Central housing of a compressed air filter regulator. Supply air drops into a bowl, returns through a filter and passes a valve to the outlet. Heights are from the port axis.
- Pipes: G 3/8, in line, seats 30 mm either side of centre, male threads to 12 mm.
- Gauge and plug: G 1/4, front and rear, at outlet pressure.
- Bonnet: joint at +17, 39.9 mm pilot, four M5 screws on a 47 mm circle. It clamps a 39.6 mm diaphragm, which senses outlet pressure; a bead under its rim, 36.6 to 38.8 mm in diameter and 1 mm high, keys into the body, and the 18 mm hub stops at +11.4.
- Valve: 4.9 mm stem with O-ring; 16 mm poppet seating at -10 under a 12 mm throat.
- Valve guide: M24 x 1, from -23 upward.
- Bowl: 46 mm spigot, 46 x 2 O-ring, shoulder at -26.5. An M55 x 1.5 ring nut holds it against 3.07 kN.
- 16 bar, safety factor three; wet air, -10 to 60 °C.
- 20,000 a year.

Inlet air must pass round the valve to reach the bowl, and straight drills can't make that curved room. Die-cast zinc forms it directly, with a slide for each port. I leave 0.5 mm of stock on the main seats and machine only faces, seats, bores and threads.

The ports are tapped 15.4 mm deep, which gives 12.5 mm of full thread after the tap's lead, enough for a 12 mm male end. The valve seat is a raised land from 12 to 13.3 mm in diameter. With the stem through it, the throat keeps 94 mm².

A 2.5 mm hole leads outlet pressure up to the diaphragm. From there a horseshoe channel in the chamber's floor carries it to both gauge ports.

The bowl's O-ring is squeezed from 2 to 1.7 mm in a 49.4 mm gland. The gland's mouth opens to 50.5 mm, wider than the 50 mm ring, so the edge doesn't cut it. Pockets under the bonnet joint save metal.

CAD program (FreeCAD, mm):

```python
"""Body."""

from math import cos, radians, sin, tan

import FreeCAD as App
import Part
from FreeCAD import Vector

AXIS_Z = 146
STOCK = 0.5
BORE_STOCK = 0.3
DEEP_DRAFT = 1.4
CORE_DRAFT = 2
BODY_R, PORT_FACE, LINE_BOSS_R = 28, 30, 12.5
BODY_TOP, BODY_BOTTOM, GAUGE_BOSS_R = 17, -26.5, 10.5
BOSS_FOOT = -11.5
LINE_D, LINE_DRILL = 16.66, 15.25  # ISO 228 G 3/8
GAUGE_D, GAUGE_DRILL = 13.16, 11.8  # ISO 228 G 1/4, front and rear
PORT_THREAD = 15.4
PORT_DEPTH = 17.5
PORT_CHAMFER = 0.2
ARROW_Z, ARROW_L, ARROW_W, ARROW_H = 13.8, 16, 4, 0.8  # shows the way of flow above both gauge ports
SKIRT_D = 55
SKIRT_TOP = -16.5
RELIEF_W, RELIEF_DEPTH, LEAD_IN = 2.5, 1.1, 0.3  # thread reliefs, and chamfers that rubber passes
GLAND_D, GLAND_H, REGISTER_D, REGISTER_H = 49.4, 4, 46.3, 6  # takes the bowl
GLAND_MOUTH_D, GLAND_LEAD = 50.5, 1.5  # opens wider than the bowl's O-ring
COLUMN_R, COLUMN_Z, PORT_WALL, INLET_WALL_X = 14, -23, 2, 17.4
GALLERY_R, GALLERY_TOP_R, GALLERY_TOP = 22.9, 18.6, 8
SAVER_R, SAVER_ANGLE, SAVER_W, SAVER_DEPTH, SAVER_PIN_L = 24, 26, 4.2, 7, 13  # cored under the bonnet
MOAT_R, MOAT_LEG, MOAT_W, MOAT_DEPTH = 9.4, 4.8, 3.2, 15  # leads outlet pressure to the gauge ports
GUIDE_D, GUIDE_PITCH, GUIDE_THREAD, GUIDE_BORED = 24, 1, 8, 10.5  # M24 x 1
SEAT_Z, THROAT_D, THROAT_TOP, STEM_BORE = -10, 12, 5, 5
OUTLET_D, OUTLET_L, TAPPING_D, TAPPING_L, SENSE_D, SENSE_X = 13, 26.5, 3, 20.5, 2.5, 11.5  # passages
CHAMBER_R, RECESS_D, RECESS_H = 17, 40, 2.1  # takes the diaphragm and the bonnet's pilot
SCREW_D = 5
SCREW_CIRCLE = 47
SCREWS = 4
SCREW_DRILL, SCREW_THREAD, SCREW_DEPTH = 4.2, 10.5, 12.5
CLAMPED_T = 0.9
DISH = 2
BEAD_R = 18.3
BEAD_H = 1
HUB_T = 1.5
POPPET_D = 16
JOINT_Z = AXIS_Z + BODY_TOP
PILOT_H = RECESS_H - CLAMPED_T
PLATE_Z = JOINT_Z - PILOT_H - DISH
HUB_Z = PLATE_Z - CLAMPED_T - HUB_T
CHAMBER_FLOOR = HUB_Z - AXIS_Z
ORIGIN, UP = Vector(0, 0, 0), Vector(0, 0, 1)
PORTS = {  # way out, thread, tap drill, boss radius
    "outlet": ((1, 0, 0), LINE_D, LINE_DRILL, LINE_BOSS_R),
    "inlet": ((-1, 0, 0), LINE_D, LINE_DRILL, LINE_BOSS_R),
    "front": ((0, -1, 0), GAUGE_D, GAUGE_DRILL, GAUGE_BOSS_R),
    "rear": ((0, 1, 0), GAUGE_D, GAUGE_DRILL, GAUGE_BOSS_R),
}


def polar(r, angle, z=0):
    """The point at a radius and an angle about the Z axis."""
    return Vector(r * cos(radians(angle)), r * sin(radians(angle)), z)


SCREW_PLACES = [polar(SCREW_CIRCLE / 2, 45 + i * 360 / SCREWS) for i in range(SCREWS)]


def turned(*corners):
    """Solid turned about Z from a half section, with corners (r, z) or (r, z, fillet radius)."""
    points = [Vector(corner[0], 0, corner[1]) for corner in corners]
    path = []
    for i, corner in enumerate(corners):
        point = points[i]
        if len(corner) == 3:
            radius = corner[2]
            back = (points[i - 1] - point).normalize()
            ahead = (points[(i + 1) % len(points)] - point).normalize()
            half = back.getAngle(ahead) / 2
            inward = (back + ahead).normalize()
            path.append((
                point + back * (radius / tan(half)),
                point + inward * (radius / sin(half) - radius),
                point + ahead * (radius / tan(half)),
            ))
        else:
            path.append((point,))
    edges = []
    for here, following in zip(path, path[1:] + path[:1]):
        if len(here) == 3:
            edges.append(Part.Arc(*here).toShape())
        edges.append(Part.LineSegment(here[-1], following[0]).toShape())
    return Part.Face(Part.Wire(edges)).revolve(ORIGIN, UP, 360)


def port_plane(way, distance=PORT_FACE):
    """A placement square to a port's axis, its y upward."""
    way = Vector(*way)
    return App.Placement(way * distance, App.Rotation(UP.cross(way), UP, way, "ZXY"))


def arch(r, drop):
    """A half round whose sides run on, with one degree of draft, to y = -drop."""
    foot = r / cos(radians(1)) + drop * tan(radians(1))
    start, end = polar(r, 1), polar(r, 179)
    left, right = Vector(-foot, -drop, 0), Vector(foot, -drop, 0)
    return Part.Face(Part.Wire([
        Part.Arc(start, Vector(0, r, 0), end).toShape(),
        Part.LineSegment(end, left).toShape(),
        Part.LineSegment(left, right).toShape(),
        Part.LineSegment(right, start).toShape(),
    ]))


def port_boss(way, r):
    """A port's boss, whose face leans back one degree from its foot up."""
    face, slope = PORT_FACE + 0.7, tan(radians(1))
    boss = arch(r, -BOSS_FOOT).translated(Vector(0, 0, face - 10)).extrude(Vector(0, 0, 12))
    waste = Part.Face(Part.makePolygon([
        Vector(-BODY_R, BOSS_FOOT - 1, face + slope),
        Vector(-BODY_R, BOSS_FOOT - 1, face + 5),
        Vector(-BODY_R, BODY_TOP, face + 5),
        Vector(-BODY_R, BODY_TOP, face - (BODY_TOP - BOSS_FOOT) * slope),
        Vector(-BODY_R, BOSS_FOOT - 1, face + slope),
    ])).extrude(Vector(2 * BODY_R, 0, 0))
    boss = boss.cut(waste)
    rim = [e for e in boss.Edges
           if all(v.Z > face - 1 for v in e.Vertexes) and e.CenterOfMass.y > BOSS_FOOT + 0.1]
    return boss.makeFillet(1.2, rim).transformed(port_plane(way, 0).toMatrix())


def flow_arrow(side):
    """A raised arrow toward the outlet, on the front (side -1) or the rear (side 1)."""
    tip, barb = ARROW_L / 2, ARROW_W / 2
    depth = 3 * ARROW_H
    spread = depth * tan(radians(5))
    outline = [Vector(x, y, 0) for x, y in (
        (tip, 0.2), (tip / 3, barb), (tip / 3, barb / 3), (-tip, barb / 3),
        (-tip, -barb / 3), (tip / 3, -barb / 3), (tip / 3, -barb), (tip, -0.2))]
    root = []
    for i, point in enumerate(outline):
        before = (point - outline[i - 1]).normalize().cross(UP)
        after = (outline[(i + 1) % len(outline)] - point).normalize().cross(UP)
        root.append(point + (before + after) * (spread / (1 + before.dot(after))))
    wires = []
    for points, y in ((outline, BODY_R + ARROW_H), (root, BODY_R + ARROW_H - depth)):
        places = [Vector(p.x, side * y, ARROW_Z + p.y) for p in points]
        wires.append(Part.makePolygon(places + places[:1]))
    return Part.makeLoft(wires, True, True)


def inlet_gallery():
    """The room round the valve column and between the ports, which leads the inlet down to the bowl"""
    bottom = BODY_BOTTOM - STOCK
    gallery = turned((COLUMN_R - 0.1, bottom), (GALLERY_R, bottom), (GALLERY_R - 0.55, 1.5), (GALLERY_TOP_R + 0.2, 4),
                     (GALLERY_TOP_R, GALLERY_TOP), (COLUMN_R + 0.8, GALLERY_TOP))
    inlet_wall = port_plane((-1, 0, 0), INLET_WALL_X)
    inlet_wall.Rotation = App.Rotation(Vector(0, 1, 0), DEEP_DRAFT) * inlet_wall.Rotation
    for thread, place, length in (
        (GAUGE_D, port_plane((0, -1, 0), -BODY_R), 2 * BODY_R),
        (LINE_D, port_plane((1, 0, 0), 0), BODY_R),
        (LINE_D, inlet_wall, BODY_R),
    ):
        wall = arch(thread / 2 + PORT_WALL, BODY_TOP).rotated(ORIGIN, UP, 180).extrude(Vector(0, 0, length))
        gallery = gallery.cut(wall.transformed(place.toMatrix()))
    gallery = gallery.removeSplitter()
    return gallery.makeFillet(0.5, [e for e in gallery.Edges if all(v.Z > BOSS_FOOT for v in e.Vertexes)])


def saver_outline(width, z):
    """An arc-shaped slot across the X axis."""
    inner, outer, a = SAVER_R - width / 2, SAVER_R + width / 2, SAVER_ANGLE
    first = polar(SAVER_R, -a, z) + polar(width / 2, -a - 90)
    last = polar(SAVER_R, a, z) + polar(width / 2, a + 90)
    return Part.Wire([
        Part.Arc(polar(outer, -a, z), polar(outer, 0, z), polar(outer, a, z)).toShape(),
        Part.Arc(polar(outer, a, z), last, polar(inner, a, z)).toShape(),
        Part.Arc(polar(inner, a, z), polar(inner, 0, z), polar(inner, -a, z)).toShape(),
        Part.Arc(polar(inner, -a, z), first, polar(outer, -a, z)).toShape(),
    ])


def moat_outline(width, z):
    """A horseshoe-shaped slot, open toward the outlet."""
    half = width / 2
    inner, outer = MOAT_R - half, MOAT_R + half

    def arc(*points):
        return Part.Arc(*[Vector(x, y, z) for x, y in points]).toShape()

    def line(*points):
        return Part.LineSegment(*[Vector(x, y, z) for x, y in points]).toShape()

    return Part.Wire([
        arc((0, outer), (-outer, 0), (0, -outer)),
        line((0, -outer), (MOAT_LEG, -outer)),
        arc((MOAT_LEG, -outer), (MOAT_LEG + half, -MOAT_R), (MOAT_LEG, -inner)),
        line((MOAT_LEG, -inner), (0, -inner)),
        arc((0, -inner), (-inner, 0), (0, inner)),
        line((0, inner), (MOAT_LEG, inner)),
        arc((MOAT_LEG, inner), (MOAT_LEG + half, MOAT_R), (MOAT_LEG, outer)),
        line((MOAT_LEG, outer), (0, outer)),
    ])


def slot_core(outline, width, top, depth, angle, radius):
    """A slot's core, which narrows downward and is rounded at the bottom."""
    narrow = width - 2 * depth * tan(radians(angle))
    core = Part.makeLoft([outline(width, top), outline(narrow, top - depth)], True, True)
    return core.makeFillet(radius, [e for e in core.Edges if e.CenterOfMass.z < top - depth + 0.1])


def body_casting():
    top, bottom, widest = BODY_TOP + STOCK, BODY_BOTTOM - STOCK, BODY_R + 0.3
    ledge, groove, recess = top - RECESS_H, BODY_TOP - RECESS_H - BEAD_H, RECESS_D / 2 - BORE_STOCK
    chamber, throat = (GUIDE_D - GUIDE_PITCH) / 2 - BORE_STOCK, THROAT_D / 2 - BORE_STOCK
    body = turned((0, BOSS_FOOT), (widest, BOSS_FOOT), (BODY_R, top), (0, top))
    body = body.multiFuse([port_boss(way, r) for way, _, _, r in PORTS.values()]).removeSplitter()
    # Edges where the bosses meet the round body
    body = body.makeFillet(0.6, [
        e for e in body.Edges
        if e.CenterOfMass.z > BOSS_FOOT + 1 and e.BoundBox.ZMax < BODY_TOP
        and all(v.Point.x ** 2 + v.Point.y ** 2 < (widest + 0.1) ** 2 for v in e.Vertexes)
    ])
    lower = turned((0, bottom), (BODY_R, bottom), (widest, BOSS_FOOT), (0, BOSS_FOOT))
    body = body.fuse(lower).removeSplitter()
    body = body.multiFuse([flow_arrow(side) for side in (-1, 1)]).removeSplitter()
    # Valve chamber, raised seat and throat
    body = body.cut(turned(
        (0, bottom), (COLUMN_R + 1, bottom), (COLUMN_R + 1, COLUMN_Z - STOCK), (chamber, COLUMN_Z - STOCK),
        (chamber - 0.5, SEAT_Z + 1.5, 1), (throat + 2, SEAT_Z + 1.5, 0.5), (throat + 0.6, SEAT_Z - STOCK),
        (throat, SEAT_Z - STOCK), (throat - 0.5, THROAT_TOP - STOCK, 0.5), (0, THROAT_TOP - STOCK),
    ))
    body = body.cut(inlet_gallery())
    # Diaphragm chamber, groove for the bead, metal savers and moat
    body = body.cut(turned(
        (0, CHAMBER_FLOOR), (CHAMBER_R - 0.3, CHAMBER_FLOOR, 1), (CHAMBER_R - 0.1, ledge), (BEAD_R - 0.2, ledge),
        (BEAD_R - 0.1, groove, 0.4), (recess - 0.15, groove, 0.4), (recess, top), (0, top),
    ))
    saver = slot_core(saver_outline, SAVER_W, top, SAVER_DEPTH, CORE_DRAFT, 0.35)
    for i in range(SCREWS):
        turn = i * 360 / SCREWS
        body = body.cut(saver.rotated(ORIGIN, UP, turn))
        for start in (-SAVER_ANGLE, SAVER_ANGLE):
            body = body.cut(Part.makeCone(1.25, 1.7, SAVER_PIN_L, polar(SAVER_R, start + turn, top - SAVER_PIN_L)))
    return body.cut(slot_core(moat_outline, MOAT_W, CHAMBER_FLOOR, MOAT_DEPTH, DEEP_DRAFT, 0.6))


skirt, gland, register = SKIRT_D / 2, GLAND_D / 2, REGISTER_D / 2
root, recess, below, above = skirt - RELIEF_DEPTH, BODY_TOP - RECESS_H, BODY_BOTTOM - 1, BODY_TOP + 1
body = body_casting()
# Ring nut thread, bowl register and O-ring gland
body = body.cut(turned(
    (BODY_R + 1, below), (BODY_R + 1, SKIRT_TOP), (root, SKIRT_TOP), (root, SKIRT_TOP - RELIEF_W),
    (skirt, SKIRT_TOP - RELIEF_W), (skirt, BODY_BOTTOM + 1), (skirt - 1, BODY_BOTTOM),
    (GLAND_MOUTH_D / 2, BODY_BOTTOM), (gland, BODY_BOTTOM + GLAND_LEAD), (gland, BODY_BOTTOM + GLAND_H),
    (register, BODY_BOTTOM + GLAND_H), (register, BODY_BOTTOM + REGISTER_H),
    (register - 2, BODY_BOTTOM + REGISTER_H), (register - 2, COLUMN_Z), (0, COLUMN_Z), (0, below),
))
# Guide thread, seat, throat and stem bore
guide, bored = GUIDE_D / 2, (GUIDE_D - GUIDE_PITCH) / 2
body = body.cut(turned(
    (0, COLUMN_Z - 1), (guide + PORT_CHAMFER, COLUMN_Z - 1), (guide + PORT_CHAMFER, COLUMN_Z),
    (guide, COLUMN_Z + PORT_CHAMFER), (guide, COLUMN_Z + GUIDE_THREAD), (bored, COLUMN_Z + GUIDE_THREAD),
    (bored, COLUMN_Z + GUIDE_BORED), (POPPET_D / 2, COLUMN_Z + GUIDE_BORED), (POPPET_D / 2, SEAT_Z),
    (THROAT_D / 2, SEAT_Z), (THROAT_D / 2, THROAT_TOP), (STEM_BORE / 2 + LEAD_IN, THROAT_TOP),
    (STEM_BORE / 2, THROAT_TOP + LEAD_IN / tan(radians(30))), (STEM_BORE / 2, BODY_TOP), (0, BODY_TOP),
))
# Joint face and diaphragm recess
body = body.cut(turned(
    (0, above), (BODY_R + 1, above), (BODY_R + 1, BODY_TOP), (RECESS_D / 2, BODY_TOP),
    (RECESS_D / 2, recess), (CHAMBER_R + LEAD_IN, recess), (CHAMBER_R - LEAD_IN, recess - 2 * LEAD_IN), (0, recess),
))
for name, (way, thread, drill, _) in PORTS.items():
    corners = [
        (0, 2), (BODY_R, 2), (BODY_R, 0), (thread / 2 + PORT_CHAMFER, 0), (thread / 2, -PORT_CHAMFER),
        (thread / 2, -PORT_THREAD), (drill / 2, -PORT_THREAD), (drill / 2, -PORT_DEPTH),
    ]
    if name == "outlet":
        corners += [(OUTLET_D / 2, -PORT_DEPTH), (OUTLET_D / 2, -OUTLET_L), (0, -OUTLET_L)]
    elif name != "inlet":
        corners += [(TAPPING_D / 2, -PORT_DEPTH), (TAPPING_D / 2, -TAPPING_L), (0, -TAPPING_L)]
    else:
        corners += [(0, -PORT_DEPTH)]
    body = body.cut(turned(*corners).transformed(port_plane(way).toMatrix()))
for place in SCREW_PLACES:
    body = body.cut(Part.makeCylinder(SCREW_D / 2, SCREW_THREAD, place + Vector(0, 0, BODY_TOP - SCREW_THREAD)))
    body = body.cut(Part.makeCylinder(SCREW_DRILL / 2, SCREW_DEPTH, place + Vector(0, 0, BODY_TOP - SCREW_DEPTH)))
body = body.cut(Part.makeCylinder(SENSE_D / 2, CHAMBER_FLOOR, Vector(SENSE_X, 0, 0)))

result = body.removeSplitter()
Part.show(result)
```
